- Closes the outer end of a quadcopter's arm and holds a ring of signal lamps.
- Datum: the tube's end face, on its axis.
- Tube: 25 mm square outside, 23 mm inside, outer corners 0.5 mm. Its bottom wall has a 6.2 mm hole centred 16 mm in.
- Motor screw heads begin 6.5 mm in, under the top wall.
- Lamp board: 19.8 mm square, 1 mm thick, front face 3.8 mm in, with a 2.2 mm hole at its centre.
- A clear ring, 19.4 mm across and 1.2 mm thick, with a 13.2 mm bore, lies between board and cap from the datum inward. Its eight 1.7 mm light pipes, evenly spaced on a 17 mm circle with the first 22.5° from the vertical, reach 2.35 mm outward.
- It must not rattle or shake out, and must come off for repair.
- Sun, drizzle, 45 °C air. Make 4,800 a year.

The cap needs a springy catch and must stand knocks in the sun, so I mould it in white, UV-stabilised polycarbonate.

A 1.5 mm face matches the tube's outline and has eight 2 mm holes, which leave the light pipes 0.3 mm of play and their tips 0.85 mm proud. The hollow plug is 22.6 mm square and 6 mm deep, stopping short of the motor screws. Small ribs bring it to 23.2 mm. Ribs of 23.08 mm would be a light press in a tube of just 23 mm, but the tube is drawn to within 0.1 mm, and in one of 23.1 mm they would be 0.02 mm loose and let the cap rattle. Each rib narrows to a sharp crest, which the tube crushes by 0.05 mm at its widest and 0.15 mm at its tightest.

A 4 mm wide finger reaches along the bottom wall, and its 0.6 mm barb clicks into the hole there. Over 13.5 mm of length and 1.3 mm of thickness, the strain is 1.5 × 1.3 × 0.6 / 13.5² = 0.6%. A key pushed into the hole releases it.

A central boss, 3.8 mm high, seats the lamp board and takes an M2 insert for its screw.

CAD program (CadQuery, mm):

```python
"""Arm cap. z = 0 is the tube's end face; +z points out of the arm, and -y down."""

import cadquery as cq

TUBE, TUBE_R = 25, 0.5
TUBE_WALL = 1  # drawn tube, within 0.1 across its flats
CAP_T, LAMP_HOLE, LAMP_CIRCLE, LAMPS = 1.5, 2, 17, 8
CAP_PLUG, CAP_DEPTH, CAP_ROOM = 22.6, 6, 20.2
CAP_RIBS, CAP_RIB_W, CAP_RIB_PITCH = TUBE - 2 * TUBE_WALL + 0.2, 1, 14  # ribs that crush in the tube, and stop it rattling in the widest
LATCH_W, LATCH_T, LATCH_SLIT, LATCH_OUT = 4, 1.3, 1, 11.4  # a finger on the cap clicks into a hole under the motor
BARB_W = 2.4
BARB_H = 0.6
BARB_L = 2.6
BARB_AT = 13.5
CAP_BOSS_D, CAP_BOSS_H, CAP_INSERT = 6, 3.8, (2, 3)  # an M2 insert for the strobe board's screw


def rounded_square(size, radius):
    return cq.Workplane("XY").placeSketch(cq.Sketch().rect(size, size).vertices().fillet(radius))


# spans the plug, with a sharp crest at each end
rib = (
    cq.Workplane("YZ")
    .polyline([(CAP_RIBS / 2, 0), (-CAP_RIBS / 2, 0), (-CAP_RIBS / 2, 1.5 - CAP_DEPTH), (0.6 - CAP_RIBS / 2, -CAP_DEPTH),
               (CAP_RIBS / 2 - 0.6, -CAP_DEPTH), (CAP_RIBS / 2, 1.5 - CAP_DEPTH)])
    .close()
    .extrude(CAP_RIB_W / 2, both=True)
    .intersect(cq.Workplane("XY").polygon(4, CAP_RIBS).extrude(-CAP_DEPTH))
)

cap = rounded_square(TUBE, TUBE_R).extrude(CAP_T)
cap = cap.union(rounded_square(CAP_PLUG, 1.5).extrude(-CAP_DEPTH, taper=1))
for angle in (0, 90, 180, 270):
    cap = cap.union(rib.translate((CAP_RIB_PITCH / 2, 0, 0)).rotate((0, 0, 0), (0, 0, 1), angle))
cap = cap.cut(rounded_square(CAP_ROOM, 0.8).extrude(-CAP_DEPTH, taper=-0.6))
cap = cap.union(
    cq.Workplane(obj=cq.Solid.makeCone(CAP_BOSS_D / 2, CAP_BOSS_D / 2 - 0.1, CAP_BOSS_H,
                                       cq.Vector(0, 0, 0), cq.Vector(0, 0, -1)))
)

# the floor's edges, around the room and the boss
reach = CAP_ROOM / 2 + 0.1
cap = cap.edges(cq.selectors.BoxSelector((-reach, -reach, -0.1), (reach, reach, 0.1))).fillet(0.4)

wall, barb, tip = -LATCH_OUT, TUBE_WALL - TUBE / 2 - BARB_H, -BARB_AT - BARB_L
cap = cap.cut(
    cq.Workplane("XY", origin=(0, wall, -CAP_DEPTH))
    .box(LATCH_W + 2 * LATCH_SLIT, 4, CAP_DEPTH, centered=(True, True, False))
)
cap = cap.union(
    cq.Workplane("XY", origin=(0, wall + LATCH_T / 2, 0))
    .rect(LATCH_W, LATCH_T)
    .extrude(tip, taper=0.5)
)
cap = cap.union(
    cq.Workplane("YZ")
    .polyline([(barb, -BARB_AT), (barb, -BARB_AT - 0.5), (wall + 0.3, tip), (wall + 0.6, tip), (wall + 0.6, -BARB_AT)])
    .close()
    .extrude(BARB_W / 2, both=True)
)
cap = cap.cut(cq.Workplane("XY").circle((CAP_INSERT[0] + 1) / 2).extrude(-CAP_BOSS_H))
cap = cap.cut(
    cq.Workplane("XY")
    .polarArray(LAMP_CIRCLE / 2, 180 / LAMPS, 360, LAMPS)
    .circle(LAMP_HOLE / 2)
    .extrude(CAP_T)
)

result = cap
```
